A rubber flap closes the last exhaust ports of a vacuum pump, under oil. Something must hold the flap's heel down and limit how far it opens. Sizes are in mm on the plate that carries the valve; y = 0 lies midway between the ports.
- Ports: two of 12, at (36, ±8). The open flap must not throttle them.
- Flap: 2 thick, 36 wide, from x = -14 to 51. It opens 640 times a minute and must not bend over a sharp edge.
- Two steel washers, 12 across and 1.6 thick, lie in the flap's heel at (-4, ±9). The part rests on them, and an M6 screw through each holds it down to the plate.
- Load: allow 1 bar on both ports when the pump throws out oil, 2 x 113 x 0.1 = 23 N upward.
- An oil pipe stands behind x = -16, a screw head beyond x = 53.
- It stays in mineral oil at up to 75 °C.
- 1,000 pumps a year, one each.

The job is a clamp and a ramp in one, so a strip of 2 mm steel with a single bend will do. It is laser cut and bent from DC01, which needs no coating under oil.

**Ramp.** From x = 8 the strip rises at 12°. Over the ports this leaves the flap about 5.5 mm of lift. The way out round both ports is then (2 x 16 + π x 12) x 5.5 = 383 mm², against 226 mm² in the ports themselves.

**Support.** The strip is as wide as the flap, 36 mm, and runs almost to its tip, so the rubber lies against steel when open. The underside of the bend has a 4 mm radius, which spares the rubber.

**Strength.** The weakest section is across the two 6.6 mm screw holes, where 22.8 mm of width is left. There 23 N x 40 mm / 15.2 mm³ = 61 MPa, well below yield.

The part in CadQuery (millimetres):

```python
"""Low flap stop. x and y are those of the plate; z = 0 is the heel's underside, on the washers, 1.6 above the plate."""

from math import cos, radians, sin, tan
import cadquery as cq

FLAP_HEEL = -14
FLAP_SCREW_X = -4
FLAP_ROOT = 8
FLAP_TIP = 51
FLAP_LIFT = 12
STOP_T = 2
LOW_FLAP = (36, 18)
CLEAR = {4: 4.5, 6: 6.6, 8: 9, 10: 11}


def polar(r, angle, centre=(0, 0)):
    return centre[0] + r * cos(radians(angle)), centre[1] + r * sin(radians(angle))


def flap_screws(flap, y=0):
    return [(FLAP_SCREW_X, y + side * flap[1] / 2) for side in (-1, 1)]


flap = LOW_FLAP

tip = polar(FLAP_TIP - FLAP_ROOT, FLAP_LIFT, (FLAP_ROOT, 0))
knee = FLAP_ROOT - STOP_T * tan(radians(FLAP_LIFT / 2))
section = [(FLAP_HEEL, 0), (FLAP_ROOT, 0), tip, polar(STOP_T, 90 + FLAP_LIFT, tip), (knee, STOP_T), (FLAP_HEEL, STOP_T)]

stop = (
    cq.Workplane("XZ")
    .polyline(section)
    .close()
    .extrude(flap[0] / 2, both=True)
    .edges(cq.selectors.NearestToPointSelector((FLAP_ROOT, 0, 0)))
    .fillet(2 * STOP_T)
    .edges(cq.selectors.NearestToPointSelector((knee, 0, STOP_T)))
    .fillet(STOP_T)
    .copyWorkplane(cq.Workplane("XY"))
    .pushPoints(flap_screws(flap))
    .circle(CLEAR[6] / 2)
    .cutBlind(STOP_T)
)

result = stop
```
